- Seals the bolted cover of a transformer tank that must never breathe outside air. One each, 500 a year.
- Datum: the tank's inner wall line, a rectangle of 868 x 432 mm. Distances are outward from it, on the flat steel flange.
- Inner stop bars reach from 0.75 to 5.25 mm. They and an outer row hold the cover 4.5 mm above the flange.
- Bolt holes, 12 mm, begin at 18 mm on the long sides and 19 mm on the short ones. There are 28 M10 bolts at pitches of 102 and 96 mm.
- The squeezed seal must touch neither bars nor holes.
- About 2 kN from each bolt is available for squeezing it.
- Inside: nitrogen and mineral oil vapour up to 100 °C, from 31 kPa under to 27 kPa over the air's pressure.
- Outside: weather, down to -25 °C.
- The cover comes off for repairs.

The stop bars fix the squeezed height at 4.5 mm, so the free section decides how hard the seal presses. I take 6 mm sheet, which is squeezed by 25%.

Rubber keeps its volume, so a 9 mm strip would spread to 9 x 6 / 4.5 = 12 mm. Laid from 7 to 16 mm, it would end up on average between 5.5 and 17.5 mm. That mean width would clear the inner bars by 0.25 mm and the nearest bolt holes by 0.5 mm. A 10 mm strip would spread to 13.3 mm, more than the 12.75 mm between them.

But where the steel grips the rubber, the sides bulge, and at mid-height the spread can be half as much again: 9 + 1.5 x 3 = 13.5 mm, from 4.75 to 18.25 mm. So a 9 mm strip could press 0.5 mm into the inner bars and stand 0.25 mm over the nearest bolt holes.

I therefore make the strip 7 mm wide and lay it from 8 to 15 mm. It spreads to 7 x 6 / 4.5 = 9.3 mm on average. It bulges to 7 + 1.5 x 2.33 = 10.5 mm at most, from 6.25 to 16.75 mm, and clears the bars by 1 mm and the holes by 1.25 mm.

The bolts can give 28 x 2,000 = 56,000 N over about 2,670 mm of seal, or 2.2 MPa on the 9.3 mm mean spread width. The 7 mm strip needs less force than a 9 mm one for the same squeeze, and the stop bars take the rest. Nitrile rubber of 60 Shore A suits that force and resists mineral oil.

The gasket is one closed frame, 898 x 462 mm outside, cut from sheet with a steel-rule die. It has no joints to leak, and no holes, as the bolts stand outside it. The corner radii, 8 inside and 15 outside, share one centre and keep the strip 7 mm wide all round.

The model, in build123d:

```python
"""Cover gasket. Nitrile of 60 Shore A, 7 x 6. Squeezed 25% by up to 2 kN a bolt, it bulges to 10.5 wide at most, clear of the inner stop bar and the bolt holes."""

from build123d import *

TANK_L = 878
TANK_W = 442
PLATE = 5
GASKET_T, GASKET_IN, GASKET_OUT = 6, 8, 15
WALL_X, WALL_Y = TANK_L / 2 - PLATE, TANK_W / 2 - PLATE

with BuildPart() as part:
    with BuildSketch():
        RectangleRounded(2 * (WALL_X + GASKET_OUT), 2 * (WALL_Y + GASKET_OUT), GASKET_OUT)
        RectangleRounded(2 * (WALL_X + GASKET_IN), 2 * (WALL_Y + GASKET_IN), GASKET_IN, mode=Mode.SUBTRACT)
    extrude(amount=GASKET_T)

result = part.part
```
